The tank of a spraying drone is filled by jug through this neck. Heights are from the tank's top face.

- Tank: HDPE, 3 mm wall, with a 42 mm round hole in a flat 64 mm wide.
- Cap: bought, thread 50 x 3 mm, with a skirt that comes down to height 5 when closed.
- Gasket: soft sponge ring, 35 mm inside and 50 mm outside, pressed by the cap against the neck's rim at height 17.
- Strainer: basket of 35 mm with a lip 39.5 mm across and 1 mm thick. It lifts out by hand, and the gasket must not depend on its lip to seal.
- Closed by hand, and tight when the machine tilts.
- Crop chemicals and sun.
- One for each machine, 60 a year.

The joint to the tank settles the material. HDPE takes glue badly but welds to itself, so the neck is HDPE too and is spin-welded, which also asks for a round part. A 60 mm flange, 2 mm thick, gives a broad weld and still fits the 64 mm flat. A 41.9 mm spigot centres it in the hole.

The bore is 36 mm, just enough for the basket. The strainer's lip lies in a recess 40 mm wide and 1 mm deep, level with the rim. That leaves a 3 mm ring of the neck itself for the gasket to seal on.

The thread covers the top 10 mm. Below it the neck is relieved to 45.5 mm for 5 mm, so the threading tool runs out freely.

At 60 a year it is turned from bar: thread, lip and bore in one chucking, so that they run true, then the spigot.

The model, in CadQuery:

```python
"""Filler neck. Spin-welded into the spout; M50 x 3 for the cap. The strainer lies sunk, so that the gasket seals on the neck itself."""

import cadquery as cq

TANK_WALL = 3
NECK_D = 50
NECK_H = 17
NECK_BORE = 36
NECK_FLANGE_D, NECK_FLANGE_T, NECK_SPIGOT, NECK_ROOT, NECK_RELIEF = 60, 2, 42, 45.5, 5
WELD_PLAY = 0.1
STRAINER_T = 1
STRAINER_SEAT = 40


def turned(profile):
    """A body of revolution about the Z axis, from (radius, height) corners."""
    return cq.Workplane("XZ").polyline(profile).close().revolve(360, (0, 0, 0), (0, 1, 0))


bore, spigot, root, r, t = NECK_BORE / 2, (NECK_SPIGOT - WELD_PLAY) / 2, NECK_ROOT / 2, NECK_D / 2, NECK_FLANGE_T

result = turned([
    (bore, -TANK_WALL), (spigot - 0.5, -TANK_WALL), (spigot, 0.5 - TANK_WALL), (spigot, 0),
    (NECK_FLANGE_D / 2, 0), (NECK_FLANGE_D / 2, t), (root, t),
    (root, t + NECK_RELIEF), (r, t + NECK_RELIEF), (r, NECK_H - 2), (r - 2, NECK_H),
    (STRAINER_SEAT / 2, NECK_H), (STRAINER_SEAT / 2, NECK_H - STRAINER_T), (bore, NECK_H - STRAINER_T),
])
```
